Under the dashboard of a warehouse truck, something has to hold its two mounting spacers and let the wiring up. Measure x from the bulkhead's front face (negative away from it), y from the centreline and z from the floor.
- The bulkhead is 10 mm steel, flat, with its top edge at z 918. Welding to it is allowed.
- Spacers with M6 studs 8 mm long stand at x −36, y ±210, on a face at z 918.
- A wiring bundle rises at x −35, y 0, in a grommet for a 50 mm hole in 8 mm plate.
- Someone leaning on the dashboard's end puts 600 N down on one spacer.
- The controllers' panel below reaches z 895; the front cover's inside is at x −100.
- Indoors, 100 a year.

Two threaded points and one cable hole along a wall call for a narrow shelf, so this is a plain strip of S235, 480 × 70 × 8, laser-cut and welded along its long edge. The grommet asks for 8 mm, which also takes the full 8 mm stud in thread.

The load is small. With 600 N at 36 mm from the wall, and only the last 60 mm of the strip counted, the root sees 600 × 36 / 640 mm³ = 34 MPa. A folded flange or gussets would add work and take room from the controllers below.

The ends run 30 mm past the screws, so the thread has metal all round it and the load spreads into the weld. The 50 mm hole leaves 10 mm at either edge. The two free corners are rounded to 15 mm, because hands and leads pass there. Both threads are tapped in a jig.

The part in build123d (millimetres):

```python
"""Dash shelf."""

from build123d import *

UP = (0, 0, 1)
DOWN = (0, 0, -1)
PLATE_T = 8
FRAME_TOP = 918
SHELF_X = -70
DASH_SCREWS = [(-36, -210), (-36, 210)]
WAY_D = 50
SHELF_WAY = (-35, 0)


def outline(plane, corners):
    """A sketch through corners (u, v), or (u, v, radius) where one is rounded."""
    with BuildSketch(plane) as sketch:
        Polygon(*[c[:2] for c in corners], align=None)
        for u, v, radius in (c for c in corners if len(c) > 2 and c[2]):
            fillet(sketch.vertices().sort_by_distance((u, v, 0))[0], radius)
    return sketch.sketch


def both_sides(half):
    """The corners of an outline that is symmetric in its second coordinate, from one half."""
    return [*half, *[(c[0], -c[1], *c[2:]) for c in reversed(half) if c[1]]]


def level(points, z):
    return [(x, y, z) for x, y in points]


def slab(plane, corners, thickness, mode=Mode.ADD):
    extrude(outline(plane, corners), thickness, dir=plane.z_dir, mode=mode)


def rod(d, length, points=((0, 0, 0),), way=UP, mode=Mode.ADD):
    with Locations(*[Plane(point, z_dir=way).location for point in points]):
        Cylinder(d / 2, length, align=(Align.CENTER, Align.CENTER, Align.MIN), mode=mode)


def drill(d, depth, points=((0, 0, 0),), way=UP):
    rod(d, depth, points, way, Mode.SUBTRACT)


with BuildPart() as plate:
    slab(Plane.XY.offset(FRAME_TOP - PLATE_T), both_sides([(0, DASH_SCREWS[1][1] + 30), (SHELF_X, DASH_SCREWS[1][1] + 30, 15)]), PLATE_T)
    drill(6, PLATE_T, level(DASH_SCREWS, FRAME_TOP), DOWN)
    drill(WAY_D, PLATE_T, level([SHELF_WAY], FRAME_TOP), DOWN)

result = plate.part
```
